Three steel pipes, 12 mm outside with a 1.5 mm wall, pass upright through 12.2 mm holes in the 3 mm steel lid of a generator's fuel tank, and each needs a part that holds it and makes the joint tight. Measured from the lid's upper face, the pipes reach down 230 mm or, in one case, 248 mm into the fuel, which surges against them when the set is moved; two stand up 60 mm and take hoses, while the third ends at 42 mm under a screw cap whose lower edge is at 30 mm. The joint must stay tight to diesel in a leak test at 0.3 bar, and at three a set we need 600 a year.

A pipe welded straight into 3 mm sheet would be held over 3 mm only, with up to 245 mm of it hanging free below the lid. This socket holds it over 25 mm and stops 5 mm below the screw cap.

I turn it from S235 bar, which welds to both lid and pipe. The foot is 36 mm across and 6 mm high, so its weld to the lid runs well outside the pipe's hole and spreads the sway over more of the sheet.

Above the foot it tapers to 20 mm. At the top the wall is (20 - 12.1) / 2 = 3.95 mm, near enough to the pipe's 1.5 mm for both to melt together. A straight socket would set almost 12 mm of steel against the thin pipe, which would burn through first.

The 12.1 mm bore runs right through, so each pipe can be set to its own depth before welding, and one socket serves all three.

The model, in build123d:

```python
"""Pipe socket."""

import math
from build123d import *

FUEL_PIPE_D = 12
BOSS_D = 36
SOCKET_H, SOCKET_FOOT, SOCKET_RIM, SOCKET_PLAY = 25, 6, 4, 0.1
PLANES = {"X": Plane.YZ, "Y": Plane.XZ, "Z": Plane.XY}
RIGHT, FAR, UP = Vector(1, 0, 0), Vector(0, 1, 0), Vector(0, 0, 1)
WAYS = {"X": RIGHT, "Y": FAR, "Z": UP}
CUT = Mode.SUBTRACT
CENTRE = [(0, 0)]


def rounded_path(points, radii, closed):
    """Lines through the points, with an arc of the given radius at each corner."""
    corners = []
    for k, (here, radius) in enumerate(zip(points, radii)):
        if not radius:
            corners.append((here,))
            continue
        back, ahead = (points[k - 1] - here).normalized(), (points[(k + 1) % len(points)] - here).normalized()
        half = math.acos(back.dot(ahead)) / 2
        crown = here + (back + ahead).normalized() * (radius / math.sin(half) - radius)
        corners.append((here + back * radius / math.tan(half), crown, here + ahead * radius / math.tan(half)))
    edges = []
    for corner, following in zip(corners, corners[1:] + [corners[0] if closed else corners[-1]]):
        if len(corner) == 3:
            edges.append(Edge.make_three_point_arc(*corner))
        if (following[0] - corner[-1]).length > 1e-6:
            edges.append(Edge.make_line(corner[-1], following[0]))
    return Wire(edges)


def outline(points):
    """A sketch with corners (u, v) or (u, v, radius)."""
    return Face(rounded_path([Vector(*p[:2]) for p in points], [p[2] if len(p) > 2 else 0 for p in points], True))


def disc(d, bore=0):
    return Face(Wire.make_circle(d / 2), [Wire.make_circle(bore / 2)] if bore else [])


def pattern(sketch, places):
    return [Pos(*place) * sketch for place in places]


def pad(axis, sketches, start, end, mode=Mode.ADD):
    """Extrudes one sketch or several along an axis, from start to end."""
    place = Pos(WAYS[axis] * start) * PLANES[axis].location
    faces = [place * sketch for sketch in (sketches if isinstance(sketches, list) else [sketches])]
    extrude(faces, amount=abs(end - start), dir=WAYS[axis] * math.copysign(1, end - start), mode=mode)


def pocket(axis, sketches, start, end):
    pad(axis, sketches, start, end, CUT)


def drill(axis, places, d, start, end):
    pocket(axis, pattern(disc(d), places), start, end)


def turn(axis, profile, centre=(0, 0, 0), mode=Mode.ADD):
    """Revolves a profile of (length along the axis, diameter) or (length, diameter, corner radius)."""
    way = WAYS[axis]
    plane = Plane(centre, x_dir=way, z_dir=UP if axis != "Z" else FAR)
    revolve(plane.location * outline([(p[0], p[1] / 2, *p[2:]) for p in profile]), Axis(centre, way), mode=mode)


d = FUEL_PIPE_D

with BuildPart() as socket:  # tapered, so that its top welds to the thin pipe
    turn("Z", [(0, 0), (0, BOSS_D), (SOCKET_FOOT, BOSS_D), (SOCKET_H, d + 2 * SOCKET_RIM), (SOCKET_H, 0)])
    drill("Z", CENTRE, d + SOCKET_PLAY, 0, SOCKET_H)

result = socket.part
```
